I need the lower part of the box at the wearer's belly. It houses the battery and two circuit boards; a lid closes it at height 123.

x is to the wearer's left from the middle, height from the box's underside, depth forward from the rear of a 3 mm metal back plate.
- Back plate: M3 screws at x ±141, heights 9 and 39.
- Battery: 289 × 90 × 25, 1.1 kg, bottom at height 46, depth 47 to 72, lifted out upward.
- Cross-member, screwed to the back plate: 294 wide, heights 47 to 113, depth 3 to 27. It carries the boards on its front, at x ±36 to ±140, heights 51 to 109, depth 32 to 34.
- Sliding bars leave both sides: 44 high about height 80, depth 3 to 21. Their collars need two 2.9 mm tapping screws a side, at heights 60 and 82, depth 35.
- Right wall: stop button, 16 mm hole, height 22, depth 51; power button, 12 mm, height 24, depth 17.5.
- Floor: 12 mm charging socket at x 90, depth 23.
- Lid: a 4 mm lip inside the rim, and a hook 19 wide on each side, at height 114, depth 37.

Stay within 320 wide and 85 deep. The boards give off some heat. 50 a year.

Ribs, bosses and openings on five sides would need a mould with slides. At 50 a year the shell is printed in PA12 and painted.

It is 300 wide and 75 deep with 2.5 mm walls, which leaves 295 inside for the 289 mm battery. The back is open, because the metal plate closes it. Blocks on the side walls take M3 inserts for the plate's four screws.

Four ribs carry the battery at height 46 and leave room below it for the stop button's body. A lip on each rib and a rail at each end keep it off the boards, and it still lifts straight out.

The side walls are cut out round the sliding bars with 0.5 to spare. Small bosses behind the wall give the collars' screws 7.5 mm of depth. The rim is thinned inside for the lid's lip, and a recess on each side catches its hook.

Five slots in the floor let air in. The outer edges are rounded, and fine grooves divide the front and sides.

CAD program (CadQuery, mm):

```python
"""Box shell. X runs to the wearer's left, Y up and Z forward; the box's underside is at Y = 118, and the rear of the back plate at Z = 113."""

import math
import cadquery as cq

LEFT, RIGHT = 1, -1
SEAM_W = 1
SEAM_DEPTH = 0.5
PLAY = 0.1
ARM_Y = 198
WIDTH_BAR_H = 44
WIDTH_BAR_T = 18
BOX_W = 300
BOX_BOTTOM = 118
BOX_SEAM = 241
BOX_BACK = 113
BOX_FRONT = 188
BOX_WALL = 2.5
BOX_R = 8
BACK_PLATE_T = 3
MEMBER_Z = BOX_BACK + BACK_PLATE_T
SHELL_HOLES = [(x, y) for x in (-141, 141) for y in (127, 157)]
BATTERY, BATTERY_Y, BATTERY_Z = (289, 90, 25), 164, 160  # 13 cells 21700 in a row, with their protection board and case
CHARGE_SOCKET_AT, LID_LAP, LID_LIP = (90, 136), 4, 1.15
FRONT_SEAM_X, SIDE_PANEL = 140, (159, 236, 177)
COLLAR_HOLES = [(ARM_Y + y, 148) for y in (-20, 2)]
LATCH_Z = 150
STOP_BUTTON_AT, POWER_BUTTON_AT = (140, 164), (142, 130.5)  # on the right wall

INSERT_L = 4
WIDTH_BAR_Z = MEMBER_Z + PLAY
BARB, BARB_Y = 1.2, BOX_SEAM - 9
LATCH_ARM_W = 19


def block(x0, x1, y0, y1, z0, z1):
    """A block between two opposite corners."""
    middle = ((x0 + x1) / 2, (y0 + y1) / 2, (z0 + z1) / 2)
    return cq.Workplane("XY", origin=middle).box(abs(x1 - x0), abs(y1 - y0), abs(z1 - z0))


def box_plan(inset, back, low, high):
    """The box's plan, inset from its outside, between two heights."""
    half, front = BOX_W / 2 - inset, BOX_FRONT - inset
    return block(-half, half, low, high, back, front).edges("|Y and >Z").fillet(BOX_R - inset)


def side_panel(inset):
    """The panel on a side wall; it runs out past the box's back."""
    low, high, front = SIDE_PANEL
    back = BOX_BACK - 20
    return (
        cq.Workplane("YZ", origin=(0, (low + high) / 2, (back + front) / 2))
        .rect(high - low - 2 * inset, front - back - 2 * inset)
        .extrude(SEAM_DEPTH)
        .edges("|X")
        .fillet(7 - inset)
    )


inside, (length, _, thick) = BOX_W / 2 - BOX_WALL, BATTERY
panel = side_panel(0).cut(side_panel(SEAM_W))

shell = box_plan(0, BOX_BACK, BOX_BOTTOM, BOX_SEAM).faces("<Y").edges("not <Z").fillet(3)
shell = shell.cut(box_plan(BOX_WALL, BOX_BACK, BOX_BOTTOM + BOX_WALL, BOX_SEAM))
shell = shell.cut(box_plan(BOX_WALL - LID_LIP - 0.15, MEMBER_Z, BOX_SEAM - LID_LAP - 0.3, BOX_SEAM))  # for the lid's lip

for x in (-FRONT_SEAM_X, FRONT_SEAM_X):
    shell = shell.cut(block(x - SEAM_W / 2, x + SEAM_W / 2, BOX_BOTTOM, BOX_SEAM - LID_LAP - 1, BOX_FRONT - SEAM_DEPTH, BOX_FRONT))

for x, y in SHELL_HOLES:
    shell = shell.union(block(x - math.copysign(4.5, x), math.copysign(inside + 1, x), y - 4.5, y + 4.5, MEMBER_Z, MEMBER_Z + 14))
for d, depth in ((4, INSERT_L), (3.4, 9)):
    shell = shell.cut(cq.Workplane("XY", origin=(0, 0, MEMBER_Z)).pushPoints(SHELL_HOLES).circle(d / 2).extrude(depth))

for x in (-68, -34, 34, 68):  # ribs on which the battery stands
    rib = (
        cq.Workplane("YZ", origin=(x - 1.2, 0, 0))
        .polyline([
            (BOX_BOTTOM + 1, BOX_FRONT - 1),
            (BATTERY_Y, BOX_FRONT - 1),
            (BATTERY_Y, BATTERY_Z - 0.4),
            (BATTERY_Y + 10, BATTERY_Z - 0.4),
            (BATTERY_Y + 10, BATTERY_Z - 3),
            (BOX_BOTTOM + 1, BATTERY_Z - 3),
        ])
        .close()
        .extrude(2.4)
    )
    shell = shell.union(rib)

for side in (LEFT, RIGHT):
    shell = shell.cut(panel.translate((min(side * BOX_W / 2, side * (BOX_W / 2 - SEAM_DEPTH)), 0, 0)))
    end = side * (length / 2 + 0.4)
    rail = (
        cq.Workplane("XZ", origin=(0, BARB_Y - 8, 0))
        .polyline([
            (side * (inside + 1), BATTERY_Z - 3),
            (end - side * 5, BATTERY_Z - 3),
            (end - side * 5, BATTERY_Z - 0.4),
            (end, BATTERY_Z - 0.4),
            (end, BATTERY_Z + 3),
            (side * (inside + 1), BATTERY_Z + 3),
        ])
        .close()
        .extrude(BARB_Y - 8 - BATTERY_Y)
    )
    shell = shell.union(rail)
    shell = shell.cut(block(
        side * (inside - 1), side * BOX_W,
        ARM_Y - WIDTH_BAR_H / 2 - 0.5, ARM_Y + WIDTH_BAR_H / 2 + 0.5,
        BOX_BACK, WIDTH_BAR_Z + WIDTH_BAR_T + 0.5,
    ))
    shell = shell.cut(block(
        side * (inside - 1), side * (inside + BARB + 0.3),
        BARB_Y - 4, BARB_Y,
        LATCH_Z - LATCH_ARM_W / 2 - 1, LATCH_Z + LATCH_ARM_W / 2 + 1,
    ))  # the lid's catch
    collars = cq.Workplane("YZ", origin=(side * (BOX_W / 2 - 7.5), 0, 0)).pushPoints(COLLAR_HOLES).circle(3.5).extrude(side * 7)
    holes = cq.Workplane("YZ", origin=(side * BOX_W / 2, 0, 0)).pushPoints(COLLAR_HOLES).circle(2.3 / 2).extrude(-side * 8)
    shell = shell.union(collars).cut(holes)

for place, d in ((STOP_BUTTON_AT, 16.2), (POWER_BUTTON_AT, 12.2)):
    shell = shell.cut(cq.Workplane("YZ", origin=(RIGHT * BOX_W / 2, *place)).circle(d / 2).extrude(BOX_WALL))

floor = cq.Workplane("XZ", origin=(0, BOX_BOTTOM + BOX_WALL, 0))
shell = shell.cut(floor.pushPoints([CHARGE_SOCKET_AT]).circle(12.2 / 2).extrude(BOX_WALL))
vents = (
    cq.Workplane("XZ", origin=(0, BOX_BOTTOM + BOX_WALL, 0))
    .pushPoints([(x, BOX_BACK + 28) for x in range(-18, 19, 9)])
    .slot2D(24 + 3, 3, 90)
    .extrude(BOX_WALL)
)
shell = shell.cut(vents)

result = shell
```
